Wanted: a folding driver for PH1 cross-head screws (ISO 8764), one of two short tools in the middle of a handle. 200,000 a year.

From its pivot, x to the tip, y toward the lock, tool shut:
- The pivot barrel is 5.9 mm, and the layer between neighbours is 2.5 mm.
- A sprung lock bar sits at x = 0 on the +y side, with a nose 2.2 mm wide, 5.6 mm out, widening 4 degrees a side. It can lift 2.5 mm. It keeps the tool shut against all but a fingernail, and must lock and stop it after 180 degrees.
- The shut tool rests at (18.8, 5).
- Long tools on both sides have their backs at y = -7.8, so the nail needs something higher. The other short tool's grip is at x = 24.5.
- Folded pliers fill the space below y = -3.7 at x = 38, and below y = -7.2 at x = 26.5.

It must hold 50 N at the tip, pushing it shut, and stand sweat and rain.

Four flutes run into a cone, which no blanking die can make, and milling them 200,000 times a year is slow. So the driver is metal injection moulded in stainless 420, then sintered and hardened. The flutes open toward the two die halves and run out toward the shank, so the mould parts without side cores.

The tip is a PH1 form, 4.5 mm across, with a cone of 26.5 degrees a side and 0.6 mm wings. The layer allows only 2.5 mm of thickness, so two wings are full width and two are cut short. That costs some bite in the screw, which has to be tested.

It reaches x = 38, on an axis at y = 1.2, clear of the folded pliers. A nail lug at x = 15 rises to y = -9.3, 1.5 mm above the long tools and 9.5 mm from its neighbour's.

The tang has a 45 degree ramp that holds it shut, a tapered notch that locks it open, and a shoulder that ends the swing.

The part in CadQuery (millimetres):

```python
"""Cross driver."""

from math import radians, sin, tan
import cadquery as cq

INNER_T = 2.5  # short tools in the middle
SPAN = 85  # from the handle's pivot on the pliers, where TABS is measured from, to the tool pivot
BORE = 6
TABS = (61.2, 68.2)
TAB_Y = 5
BAR_Y = 5.6
BAR_TOP = 10.2
BAR_NOSE = 2.2
BAR_TAPER = 4
WEDGE_ROOM = 0.4
TANG_R, SPINE, TOOL_TOP = 7.2, -7.8, 4.2  # the tang's round is a cam, which rises to the spine at the notch
TANG_CENTRE = (0, SPINE + TANG_R)
SHOULDER_Y = -8.8  # the open stop, which meets the bar even when it is lifted
KICK_X = SPAN - TABS[1] + 2  # a shut tool's kick rests on the flat of a tab of the liner
LUG_NEAR = 15
LUG_Y = -9.3
INNER_BACK = -6.5
DRIVER_L = 38
DRIVER_Y = 1.2
CROSS_D, CROSS_POINT, CROSS_ANGLE, CROSS_WING = 4.5, 1.3, 26.5, 0.6  # PH1 to ISO 8764, flattened to the stack


def rounded(corners):
    """An outline through corners (x, y), or (x, y, radius) where they are round. The first corner is sharp."""
    points = [cq.Vector(*c[:2]) for c in corners]
    outline = cq.Workplane("XY").moveTo(*corners[0])
    for k, corner in enumerate(corners[1:], 1):
        if len(corner) == 2:
            outline = outline.lineTo(*corner)
            continue
        point, radius = points[k], corner[2]
        back = (points[k - 1] - point).normalized()
        ahead = (points[(k + 1) % len(points)] - point).normalized()
        half = back.getAngle(ahead) / 2
        start = point + back * (radius / tan(half))
        middle = point + (back + ahead) * (radius * (1 - sin(half)) / sin(2 * half))
        end = point + ahead * (radius / tan(half))
        outline = outline.lineTo(start.x, start.y).threePointArc((middle.x, middle.y), (end.x, end.y))
    return outline.close()


def wedge():
    """The room of the lock bar's tapered nose."""
    half, slope = BAR_NOSE / 2, tan(radians(BAR_TAPER))
    low, high = half - WEDGE_ROOM * slope, half + (BAR_TOP - BAR_Y) * slope
    return rounded([(-high, BAR_TOP), (-low, BAR_Y - WEDGE_ROOM, 0.3), (low, BAR_Y - WEDGE_ROOM, 0.3), (high, BAR_TOP)])


def tool_blank(blade):
    """The common tang and a blade. The lock bar presses the shut tool home by a 45 degree ramp, and wedges in the notch when it is open."""
    kick = [(KICK_X + 2.1, TOOL_TOP, 0.5), (KICK_X + 1.3, TAB_Y, 0.6), (KICK_X - 1.3, TAB_Y, 1), (KICK_X - 3, TOOL_TOP, 1), (8, TOOL_TOP, 3)]
    side, floor = BAR_NOSE / 2, BAR_Y - WEDGE_ROOM
    tang = cq.Workplane("XY").moveTo(*TANG_CENTRE).circle(TANG_R).extrude(INNER_T / 2, both=True)
    body = rounded([(0, SHOULDER_Y), (4, SHOULDER_Y, 1), (7, INNER_BACK, 3), *blade, *kick, (2, 6.2)]).extrude(INNER_T / 2, both=True)
    ramp = (
        cq.Workplane("XY")
        .polyline([(WEDGE_ROOM - side, floor), (WEDGE_ROOM + side, floor), (WEDGE_ROOM + side, BAR_Y + 2), (-side - 2, BAR_Y + 2)])
        .close()
        .extrude(INNER_T, both=True)
    )
    notch = wedge().extrude(INNER_T, both=True).rotate((0, 0, 0), (0, 0, 1), 180)
    bore = cq.Workplane("XY").circle(BORE / 2).extrude(INNER_T, both=True)
    return tang.union(body).cut(ramp).cut(notch).cut(bore)


def nail_lug(x):
    """A lip that a nail gets under, standing above the long tools' backs."""
    return [(x - 5.5, INNER_BACK, 2), (x - 3.8, LUG_Y, 1.5), (x, LUG_Y, 0.35), (x, LUG_Y + 0.8, 0.35), (x - 1.8, LUG_Y + 1.1, 0.8), (x - 1.8, -4.5, 1.5)]


def driver_blank(width, lug):
    low, high = DRIVER_Y - width / 2, DRIVER_Y + width / 2
    return tool_blank([*nail_lug(lug), (lug + 2, low, 3), (DRIVER_L, low), (DRIVER_L, high), (23, high, 3)])


cone = (CROSS_D - CROSS_POINT) / 2 / tan(radians(CROSS_ANGLE))
turned = (
    cq.Workplane("XY", origin=(0, DRIVER_Y, 0))
    .polyline([(DRIVER_L, CROSS_POINT / 2), (DRIVER_L, 4), (25, 4), (27, CROSS_D / 2), (DRIVER_L - cone, CROSS_D / 2)])
    .close()
    .revolve(360, (0, 0, 0), (1, 0, 0))
)
driver = driver_blank(CROSS_D + 0.2, LUG_NEAR).cut(turned)

flute = (
    cq.Workplane("XY")
    .box(24, 3, 3, centered=(True, False, False))
    .rotate((0, 0, 0), (0, 0, 1), -5)
    .rotate((0, 0, 0), (0, 1, 0), 5)
    .translate((DRIVER_L, DRIVER_Y + CROSS_WING / 2, CROSS_WING / 2))
)
for turn in range(0, 360, 90):  # flutes that run out toward the shank
    driver = driver.cut(flute.rotate((0, DRIVER_Y, 0), (1, DRIVER_Y, 0), turn))

result = driver
```
